Job: tie the two rear posts of a press station together near the floor, and carry what stands between them. The posts are 80 x 80 slot-8 profile, with 800 clear between their faces. They accept M8 button screws on a 40 mm grid.

Take the rail's left end and centre line as datum. Two 40 x 40 uprights stand on top, at 155 and 645 along and 20 in front of the centre line. Each is held by one M8 button head sunk below the rail's top face, and pulled tight with a 5 mm key from underneath. Each brings 250 N down. A 2 mm panel with edging for an 8 mm slot stands 20 behind the centre line, over the whole length.

We build four a year. The hall is dry.

An 80 x 80 T-slot profile in 6063 gives two parallel top slots, 20 either side of the centre line: the front one takes the uprights' screws, the rear one the panel's edging. It is sawn to 800, drilled, tapped and anodised.

All four cores are threaded M8, 27 deep, at both ends. A diagonal pair at each end is enough to hang the rail, and having all four leaves that choice open.

Two 7 mm holes go down through the profile at 155 and 645, so the key reaches the upright's screws from below. They pass within the 8.2 mm slot mouths and leave the lips whole. The moment is 250 x 155 = 39 N·m. Counting only the lips of the top and bottom slots as metal, four of 5.9 x 4.3 a face and 75.7 apart, that is about 5 MPa, so the section is chosen for its joints and not its strength.

CAD program (build123d, mm):

```python
"""Base rail rear. z runs along the rail from its left end, on the centre line; x points to the front and y down."""

from functools import cache
from build123d import *

UP = (0, 0, 1)
DOWN = (0, 0, -1)
RIGHT = (1, 0, 0)
BACK = (0, 1, 0)
FRONT = (0, -1, 0)
SIDES = (-1, 1)
CLEAR = {3: 3.4, 4: 4.5, 5: 5.5, 6: 6.6, 8: 9, 10: 11}
GRID, POST = 40, 80
SLOT_W, SLOT_LIP, SLOT_ROOM, SLOT_SHOULDER, SLOT_DEPTH = 8.2, 4.3, 20, 8, 12.5
PROFILE_R, PROFILE_WALL, CORE_D, CORE_THREAD, KEY_HOLE = 4, 2.3, 6.8, 27, 7
CONNECTOR = (16, 17, 2.5)  # the steel plate that spreads a connector screw's pull over the slot's lips
X_LEG, X_RACK, X_PRESS = -1640, -1400, 440
Y_TABLE, Y_FRONT, Y_REAR = -200, 40, 640
Y_INNER = (Y_FRONT + GRID / 2, Y_REAR - GRID / 2)  # the inner slots of the front and rear rails
Z_POST, Z_TABLE, Z_TOP = 40, 1012, 1950
Z_BASE, Z_DECK_RAIL, Z_SILL, Z_SERVICE, Z_HEAD = 170, 835, 980, 1065, 1825
Z_ROOF = Z_TOP - GRID
Z_RACK_BASE = Z_BASE + POST
X_TOOLING = (-1195, -955, -645)
Z_TRACK_RAILS = (1040, 1590)
X_TABLE_STUB, X_UPRIGHT = 248, 245
SIDE_CLEAR = Y_REAR - Y_FRONT - POST
Z_DECK = 1000
X_GUIDE = 348
DECK_STUBS = [(s * X_GUIDE, y) for s in SIDES for y in Y_INNER]
TABLE_STUBS = [(s * X_TABLE_STUB, Y_TABLE - GRID / 2) for s in SIDES]


def at(origin, z=UP, x=None):
    """A place whose z axis points along z."""
    return Location(Plane(origin, x_dir=x or (BACK if abs(Vector(z).X) > 0.9 else RIGHT), z_dir=z))


def level(points, z):
    return [(x, y, z) for x, y in points]


def square(pitch):
    return [(s * pitch / 2, t * pitch / 2) for s in SIDES for t in SIDES]


def boss(points, way, d, height, mode=Mode.ADD):
    with Locations(*[at(p, way) for p in points]):
        Cylinder(d / 2, height, align=(Align.CENTER, Align.CENTER, Align.MIN), mode=mode)


def holes(points, face, d, depth):
    """Holes that go in at points, on a face that looks along `face`."""
    boss(points, -Vector(face), d, depth, Mode.SUBTRACT)


def quarter_turns(points):
    return [[(x * c - y * s, x * s + y * c) for x, y in points] for c, s in ((1, 0), (0, 1), (-1, 0), (0, -1))]


def cores(size):
    return square(GRID) if size == POST else [(0, 0)]


def profile_outline(size):
    """The extruded section: its outline (x, y and, at the corners, a radius) and its hollows."""
    half, floor = size / 2, SLOT_ROOM / 2 - (SLOT_DEPTH - SLOT_SHOULDER)
    flank = [(SLOT_W / 2, 0), (SLOT_W / 2, SLOT_LIP), (SLOT_ROOM / 2, SLOT_LIP), (SLOT_ROOM / 2, SLOT_SHOULDER), (floor, SLOT_DEPTH)]
    slot = [(-u, d) for u, d in flank] + flank[::-1]
    side = [(half - d, c + u) for c in sorted({y for _, y in cores(size)}) for u, d in slot] + [(half, half)]
    outline = [(*p, PROFILE_R) if p is turn[-1] else p for turn in quarter_turns(side) for p in turn]
    near, far = half - GRID / 2 + SLOT_ROOM / 2 + PROFILE_WALL, half - PROFILE_WALL
    hollows = quarter_turns([(near, near), (far, near), (far, far - 1.5), (far - 1.5, far), (near, far)])
    if size == POST:
        neck, hub = GRID / 2 - SLOT_ROOM / 2 - PROFILE_WALL, SLOT_DEPTH
        arm = [(hub, -hub), (half - 13.8, -hub), (half - 9, -neck), (far, -neck), (far, neck), (half - 9, neck), (half - 13.8, hub)]
        hollows.append([p for turn in quarter_turns(arm) for p in turn])
    return outline, hollows


@cache
def profile_section(size):
    outline, hollows = profile_outline(size)
    with BuildSketch() as section:
        Polygon(*[p[:2] for p in outline], align=None)
        fillet([v for v in section.vertices() if min(abs(v.X), abs(v.Y)) > size / 2 - 0.01], PROFILE_R)
        for hollow in hollows:
            Polygon(*hollow, align=None, mode=Mode.SUBTRACT)
        with Locations(*cores(size)):
            Circle(CORE_D / 2, mode=Mode.SUBTRACT)
    return section.sketch


MEMBERS = []


class Member:
    """A length of profile in the frame. ends: where it hangs in another member's slots, on connector plates and button screws in its tapped cores."""

    def __init__(self, piece, size, start, way, length, ends=(0, 1), across=None, diagonals=SIDES):
        self.piece, self.size, self.length, self.ends, self.way, self.diagonals = piece, size, length, ends, Vector(way), diagonals
        self.place, self.beyond = at(start, way, across or {UP: RIGHT, RIGHT: BACK, BACK: UP}[way]), []
        MEMBERS.append(self)

    def connectors(self, end):
        """Where the screw heads bear: two cores on a diagonal, or the only core of a 40 profile."""
        seat = SLOT_LIP + CONNECTOR[2]
        return [(x, y, self.length + seat if end else -seat) for x, y in cores(self.size) if x * y * self.diagonals[end] >= 0]

    def sees(self, other, spot):
        """A point of another member, in this one's coordinates."""
        return (self.place.inverse() * other.place * Pos(spot)).position

    def holds(self, other, spot):
        p = self.sees(other, spot)
        return max(abs(p.X), abs(p.Y)) < self.size / 2 and 0 < p.Z < self.length

    def key_holes(self):
        """Where the key passes through this member to the screw heads that lie in its slots, and to those of the members beyond it."""
        heads = [(other, head) for other in MEMBERS for end in other.ends for head in other.connectors(end) if self.holds(other, head)]
        heads += [(other, head) for other in self.beyond for head in other.connectors(0)]
        spots = [[round(v, 3) for v in self.sees(other, head)] for other, head in heads]
        return [((self.size / 2, y, z), RIGHT) if abs(x) > abs(y) else ((x, self.size / 2, z), BACK) for x, y, z in spots]


def post(piece, x, y, low=Z_POST, high=Z_TOP, size=POST, ends=()):
    return Member(piece, size, (x, y, low), UP, high - low, ends)


def rail_x(piece, x0, x1, y, z, ends=(0, 1)):
    return Member(piece, POST, (x0 + GRID, y, z), RIGHT, x1 - x0 - POST, ends, FRONT if y == Y_REAR else BACK)


def rail_y(piece, x, y0, y1, z, diagonals=SIDES):
    return Member(piece, POST, (x, y0 + GRID, z), BACK, y1 - y0 - POST, diagonals=diagonals)


LEG = post("Corner leg", X_LEG, Y_FRONT, high=Z_BASE + GRID)
RACK_POST = post("Rack post front", X_RACK, Y_FRONT, low=Z_BASE + GRID, ends=(0,))
RACK_POST_REAR = post("Rack post rear", X_RACK, Y_REAR)
FRONT_POSTS = [post(f"Press post front {side}", s * X_PRESS, Y_FRONT) for s, side in zip(SIDES, ("left", "right"))]
REAR_POSTS = [post(f"Press post rear {side}", s * X_PRESS, Y_REAR) for s, side in zip(SIDES, ("left", "right"))]
TABLE_POSTS = [post(f"Table post {side}", s * X_PRESS, Y_TABLE, high=Z_TABLE) for s, side in zip(SIDES, ("left", "right"))]
LONG_RAIL = rail_x("Long base rail", X_LEG, -X_PRESS, Y_FRONT, Z_BASE)
RACK_BASE_RAIL = rail_x("Rack base rail", X_RACK, -X_PRESS, Y_REAR, Z_RACK_BASE)
RACK_RAILS = [rail_x("Rack rail", X_RACK, -X_PRESS, y, z) for z in (Z_SILL, Z_HEAD) for y in (Y_FRONT, Y_REAR)]
RACK_SIDES = [rail_y("Side rail", X_RACK, Y_FRONT, Y_REAR, z) for z in (Z_RACK_BASE, Z_SILL, Z_HEAD)]
SERVICE_LINKS = [rail_x("Link", X_LEG, X_RACK, Y_FRONT, z, ends=(1,)) for z in (Z_SERVICE, Z_ROOF)]
PRESS_SIDES = {z: [rail_y("Side rail", s * X_PRESS, Y_FRONT, Y_REAR, z) for s in SIDES] for z in (Z_BASE, Z_DECK_RAIL, Z_ROOF)}
TABLE_LINKS = [rail_y("Link", s * X_PRESS, Y_TABLE, Y_FRONT, z, (1, 1)) for z in (Z_BASE, Z_DECK_RAIL) for s in SIDES]
for table_post, *side_rails in zip(TABLE_POSTS, PRESS_SIDES[Z_BASE], PRESS_SIDES[Z_DECK_RAIL]):
    table_post.beyond = side_rails
TABLE_BASE_RAIL, ROOF_RAIL, ROOF_RAIL_REAR = (rail_x("Press rail", -X_PRESS, X_PRESS, y, z) for y, z in ((Y_TABLE, Z_BASE), (Y_FRONT, Z_ROOF), (Y_REAR, Z_ROOF)))
TABLE_RAIL = rail_x("Table rail", -X_PRESS, X_PRESS, Y_TABLE, Z_DECK_RAIL)
DECK_RAIL = rail_x("Deck rail front", -X_PRESS, X_PRESS, Y_FRONT, Z_DECK_RAIL)
DECK_RAIL_REAR = rail_x("Deck rail rear", -X_PRESS, X_PRESS, Y_REAR, Z_DECK_RAIL)
BASE_RAIL_REAR = rail_x("Base rail rear", -X_PRESS, X_PRESS, Y_REAR, Z_BASE)
UPRIGHTS = [post("Upright", s * X_UPRIGHT, Y_INNER[1], Z_BASE + GRID, Z_DECK_RAIL - GRID, GRID, (0, 1)) for s in SIDES]
STUBS = {p: post("Table stub" if p in TABLE_STUBS else "Deck stub", *p, Z_DECK_RAIL + GRID, Z_DECK, GRID, (0,)) for p in DECK_STUBS + TABLE_STUBS}
TABLE_BARS = [Member("Table bar", GRID, (x, Y_TABLE - GRID / 2, Z_DECK - GRID / 2), RIGHT, X_PRESS - X_TABLE_STUB - 1.5 * GRID) for x in (GRID - X_PRESS, X_TABLE_STUB + GRID / 2)]
MULLIONS = {x: [post("Mullion", x, y, Z_SILL + GRID, Z_HEAD - GRID, GRID, (0, 1)) for y in Y_INNER] for x in X_TOOLING}
TRACK_RAILS = {x: [Member("Track rail", GRID, (x, Y_FRONT + GRID, z), BACK, SIDE_CLEAR) for z in Z_TRACK_RAILS] for x in X_TOOLING}


def member(piece):
    return next(m for m in MEMBERS if m.piece == piece)


piece = "Base rail rear"
top_tapped = True
top_clear = 0

bar = member(piece)
with BuildPart() as p:
    extrude(profile_section(bar.size), bar.length, dir=UP)
    holes(level(cores(bar.size), 0), DOWN, 8, CORE_THREAD)
    if top_tapped:
        holes(level(cores(bar.size), bar.length), UP, 8, CORE_THREAD + top_clear)
    if top_clear:
        holes(level(cores(bar.size), bar.length), UP, CLEAR[8], top_clear)
    for face in (RIGHT, BACK):
        if spots := sorted({spot for spot, way in bar.key_holes() if way == face}):
            holes(spots, face, KEY_HOLE, bar.size)

result = p.part
```
